Red displays and lamps shine through a 240 × 118 mm panel overlay, and this layer blocks light everywhere else while joining a clear polyester film in front to a red one behind. From the panel's centre, in mm, it must pass 7.5 high displays at y 34.5 (8 wide at x −95.5 and −74, 20.5 at −54, −26 and 18, 17 at −4) and at (−13,−9.5), 83 wide, and 3 mm lamps: seven at 12.5 pitch about (−12.5,12.5), four at (−29.5,−33.5), (−9,−43.5), (11.5,−33.5) and (80.5,−33.5). Its neighbours' holes run through it flush: 4 on 226 × 104, and 19.6 at (−87,−36.5), notched 2.5 wide to 13.5 left of centre, and at (−50.5,−36.5), with a 1.5 nick on the lower left rim; fingers bend it 0.35 at the keys, and the 150 a year allow neither printing nor dies.

Blocking light and joining two films can be one layer: opaque polyester film with adhesive on both faces. It is the same plastic as its neighbours, so the three grow alike with heat. Since fingers bend the laminate, the layer is kept to 0.05 mm in all.

With no printing, the pattern has to be cut, and a laser does that without a die. There are seven windows and eleven round dots, at the sizes the displays and lamps must show. The windows have 1 mm corner radii. Cutting them also removes the adhesive there, so nothing clouds the light.

The windows are cut before laminating, while the film still lies between its release films. The outline, screw holes and switch holes are cut afterwards through the whole laminate. That keeps their edges flush with the neighbours, which separately cut layers would not be.

CAD program (build123d, mm):

```python
"""Mask film. Opaque and double-coated: it frames the displays and lamps, and bonds the filter to the face film."""

from build123d import *

WIDTH, HEIGHT = 240, 118
MASK_T = 0.05  # 1 mil film with half a mil of adhesive on each face
SCREW_D, SCREW_INSET = 4, 7  # clearance for No. 6 or M3 panel screws
SWITCH_D, SWITCH_Y = 19.6, -36.5  # passes a 3/4 inch (19.05) bush with the overlay laid 0.25 off
SWITCH_X, LOCK_X = -87, -50.5
NOTCH_W, NOTCH_REACH = 2.5, 13.5  # for the left switch's locating lug
NICK_D, NICK_ANGLE = 1.5, 225  # on the rim of the key switch's hole
WINDOW_H, WINDOW_R = 7.5, 1
PROGRAM_X, READOUT_Y, DIAGNOSTIC_Y = -95.5, 34.5, -9.5
WINDOWS = {"program": (PROGRAM_X, READOUT_Y, 8), "event": (-74, READOUT_Y, 8), "time": (-54, READOUT_Y, 20.5),
           "speed": (-26, READOUT_Y, 20.5), "brush": (-4, READOUT_Y, 17), "operation": (18, READOUT_Y, 20.5),
           "diagnostic": (-13, DIAGNOSTIC_Y, 83)}
LAMP_D = 3
DEVIATION_AT, DEVIATION_PITCH, DEVIATION_LAMPS = (-12.5, 12.5), 12.5, 7
MODE_Y = -33.5
MODE_LAMPS = {"manual": (-29.5, MODE_Y), "auto": (-9, -43.5), "single": (11.5, MODE_Y), "stop": (80.5, MODE_Y)}


def panel_outline():
    """The outline, screw holes and switch cut-outs that all layers share."""
    with BuildSketch() as outline:
        Rectangle(WIDTH, HEIGHT)
        with GridLocations(WIDTH - 2 * SCREW_INSET, HEIGHT - 2 * SCREW_INSET, 2, 2):
            Circle(SCREW_D / 2, mode=Mode.SUBTRACT)
        with Locations((SWITCH_X, SWITCH_Y), (LOCK_X, SWITCH_Y)):
            Circle(SWITCH_D / 2, mode=Mode.SUBTRACT)
        with Locations((SWITCH_X - NOTCH_REACH / 2, SWITCH_Y)):
            SlotOverall(NOTCH_REACH, NOTCH_W, mode=Mode.SUBTRACT)
        with Locations((LOCK_X, SWITCH_Y)), PolarLocations(SWITCH_D / 2, 1, NICK_ANGLE):
            Circle(NICK_D / 2, mode=Mode.SUBTRACT)
    return outline.sketch


def window_pattern():
    """Where the light of the displays and lamps passes."""
    with BuildSketch() as windows:
        for x, y, width in WINDOWS.values():
            with Locations((x, y)):
                RectangleRounded(width, WINDOW_H, WINDOW_R)
        with Locations(DEVIATION_AT), GridLocations(DEVIATION_PITCH, 0, DEVIATION_LAMPS, 1):
            Circle(LAMP_D / 2)
        with Locations(*MODE_LAMPS.values()):
            Circle(LAMP_D / 2)
    return windows.sketch


with BuildPart() as mask:
    with BuildSketch():
        add(panel_outline())
        add(window_pattern(), mode=Mode.SUBTRACT)
    extrude(amount=MASK_T)

result = mask.part
```
